This part tightens a track when grease is pumped in, and it also holds the recoil spring's preload. Make 400 a year.

Distances run forward from its open mouth. A chromed 40 mm ram, 140 long, enters; normally 100 mm is inside, at most all of it. The ram wants a 40 × 50 × 7 U-cup with a 2 mm back-up ring, and a 40 × 50 wiper in an 8 mm seat. A 15 mm spring plate, bored 76.5, lies from 10 to 25 mm and must be held there. The spring follows to 285 mm, with 80 mm inside diameter. Then comes a sliding yoke plate, 25 thick, with a 30.5 mm hole. Nuts in front of it, 38 mm high with their washer, hold 34 kN of preload. A stone pushes the yoke plate back; your part must stop it after 25 mm, when the spring gives 50 kN and the grease 40 MPa. Muddy.

Every feature is round and on one axis, so it is turned from C45 in one piece.

At the mouth an 86 mm collar, 10 long, holds the spring plate at 50,000 / 1,212 mm² = 41 MPa. The 76 mm barrel guides the spring on two lands and is waisted to 60 between them for weight. There the 10 mm wall sees about 104 MPa from the grease.

The 40 mm bore is 150 deep, 10 more than the ram. The U-cup and its ring sit in a 10 mm groove, 50 across, behind the wiper. Sealing on the ram means that the bore needs no fine finish.

A 44 mm neck ends 260 mm from the mouth, so the yoke plate meets its shoulder after 25 mm. A 30 mm tail guides the plate and ends in an M24 thread. Its 19.5 mm relief carries the preload at 34,000 / 299 = 114 MPa.

The part in build123d (millimetres):

```python
"""Grease cylinder. The barrel's two lands guide the spring; its neck ends the recoil, and the nut on its tail holds the preload.
Seal and wiper sit in its mouth and run on the chromed ram, so that the whole bore stands in grease.
The mouth is at z = 0, and forward is -z."""

from math import radians, tan
from build123d import *

IDLER_X = -940
RECOIL = 25
HEAVY_T = 15
CENTRE_DEPTH, RAMP_ANGLE = 4.5, 30  # lathe centres; the slope at each end of a turned waist
YOKE_TAIL = 247
YOKE_PLATE_X, YOKE_PLATE_T = IDLER_X + YOKE_TAIL, 25
SPRING_L = 260
SPRING_X = YOKE_PLATE_X + YOKE_PLATE_T
BARREL_D, BARREL_L, BARREL_COLLAR_D, BARREL_COLLAR_L = 76, 165, 86, 10
BARREL_WAIST_D, BARREL_WAIST = 60, (-148, -36)
CYLINDER_X = SPRING_X + SPRING_L + HEAVY_T + BARREL_COLLAR_L
NECK_D, NECK_END = 44, CYLINDER_X - SPRING_X - RECOIL
STUD_D, STUD_L, STUD_RELIEF_D, STUD_RELIEF_W = 24, 48, 19.5, 6
TAIL_D, TAIL_END = 30, CYLINDER_X - YOKE_PLATE_X - STUD_RELIEF_W
RAM_D = 40
BORE_L = 150
GLAND_D = 50
WIPER_L = 8
GLAND_AT = 14
GLAND_W = 10


def outline(points, radii=None, plane=Plane.XY):
    """A closed outline; radii: {index of a corner: its radius}."""
    with BuildSketch(plane) as sketch:
        with BuildLine():
            Polyline(*points, close=True)
        make_face()
        for index, radius in (radii or {}).items():
            fillet(vertices().sort_by_distance(points[index])[0], radius)
    return sketch.sketch


def half_section(points, radii=None):
    """An (r, z) outline, to be revolved about z."""
    return outline(points, radii, Plane.XZ)


def centre_hole(mouth, way=1):
    """The half section of a 60 degree lathe centre."""
    return half_section([(0, mouth), (CENTRE_DEPTH * tan(radians(30)), mouth), (0, mouth - way * CENTRE_DEPTH)])


def ring_section(bore, diameter, z0, z1):
    return half_section([(bore / 2, z0), (diameter / 2, z0), (diameter / 2, z1), (bore / 2, z1)])


def waist_section(diameter, outer, z0, z1):
    """What is turned off between two lands, with a slope at each end."""
    ramp = (outer - diameter) / 2 / tan(radians(RAMP_ANGLE))
    return half_section([(outer / 2, z0), (diameter / 2, z0 + ramp), (diameter / 2, z1 - ramp), (outer / 2, z1)])


def rims(part, diameter, *levels):
    """The circular edges of that diameter about z, at these heights."""
    return [e for e in part.edges().filter_by(GeomType.CIRCLE)
            if abs(2 * e.radius - diameter) < 0.01 and any((e.arc_center - Vector(0, 0, z)).length < 0.01 for z in levels)]


tip = -TAIL_END - STUD_L
with BuildPart() as part:
    for diameter, length in ((BARREL_COLLAR_D, BARREL_COLLAR_L), (BARREL_D, BARREL_L), (NECK_D, NECK_END), (TAIL_D, TAIL_END), (STUD_D, -tip)):
        revolve(ring_section(0, diameter, -length, 0), Axis.Z)
    revolve(ring_section(STUD_RELIEF_D, TAIL_D, -TAIL_END - STUD_RELIEF_W, -TAIL_END), Axis.Z, mode=Mode.SUBTRACT)
    revolve(waist_section(BARREL_WAIST_D, BARREL_D, *BARREL_WAIST), Axis.Z, mode=Mode.SUBTRACT)
    revolve(centre_hole(tip, -1), Axis.Z, mode=Mode.SUBTRACT)
    CounterBoreHole(RAM_D / 2, GLAND_D / 2, WIPER_L, BORE_L)
    revolve(ring_section(0, GLAND_D, -GLAND_AT - GLAND_W, -GLAND_AT), Axis.Z, mode=Mode.SUBTRACT)
    chamfer(rims(part.part, STUD_D, tip) + rims(part.part, BARREL_D, -BARREL_L), 2)
    chamfer(rims(part.part, RAM_D, -WIPER_L) + rims(part.part, BARREL_COLLAR_D, 0) + rims(part.part, NECK_D, -NECK_END), 1)
    chamfer(rims(part.part, TAIL_D, -TAIL_END) + rims(part.part, GLAND_D, 0), 0.5)

result = part.part
```
